A wheeled training station has two side walls of 1.5 mm steel sheet and an open front. This part ties the walls together at the top of the back. Datum: x from the trolley's middle, y to the rear, z from the floor.

- The walls' inner faces are at x = ±348.5. Each has a rear flange that reaches in to x = ±330, with its inner face at y = 348.5 and its top at z = 747. The bend between them has a 1.5 mm inner radius.
- The work surface's underside lies at z = 750, and its rear edge should be supported.
- Cables leave to the rear below z = 565.
- A 300 N sideways push on the work surface, taken by the rear frame alone, puts about 45 N m into each end, in the plane of the back.
- Indoor use; 150 a year.

The 45 N m at each end decides the depth. A rail 160 mm deep has room for spot welds 130 mm apart, so they carry 45 / 0.13 = 350 N; on a shallow strip with welds 10 mm apart it would be 4,500 N.

The rail is laser-cut from 1.5 mm DC01, like the walls, so it spot-welds to them well and is powder coated with the frame. Its web lies flat on the inner faces of the rear flanges. Two 20 mm flanges, folded forward, stiffen its long edges, and the upper one lies at z = 750, under the work surface. The lower edge is at z = 590, clear of the cables.

At 691 mm long it ends at x = ±345.5. That gives 15.5 mm of overlap for the welds, and stops 1.5 mm short of the walls' inner bend radius, which would otherwise hold the web off the flange.

The part in FreeCAD (millimetres):

```python
"""Rear rail."""

import FreeCAD as App
import Part
from FreeCAD import Vector

SHEET = 1.5  # thickness of the walls and of this rail
HALF, TROLLEY_Z = 350, (65, 750)
WALL_EDGE = 20
REAR_RAIL = 160  # deep, so that the trolley doesn't rack


def make_rear_rail():
    half, web, top = HALF - 3 * SHEET, HALF - SHEET, TROLLEY_Z[1]

    def block(inset, r):
        """A block along X, with its two long edges at the web rounded."""
        box = Part.makeBox(2 * half, WALL_EDGE - inset, REAR_RAIL - 2 * inset,
                           Vector(-half, web - WALL_EDGE, top - REAR_RAIL + inset))
        edges = [e for e in box.Edges
                 if e.BoundBox.XLength > half and e.CenterOfMass.y > web - inset - 0.01]
        return box.makeFillet(r, edges)

    return block(0, 2 * SHEET).cut(block(SHEET, SHEET))


result = make_rear_rail()
Part.show(result)
```
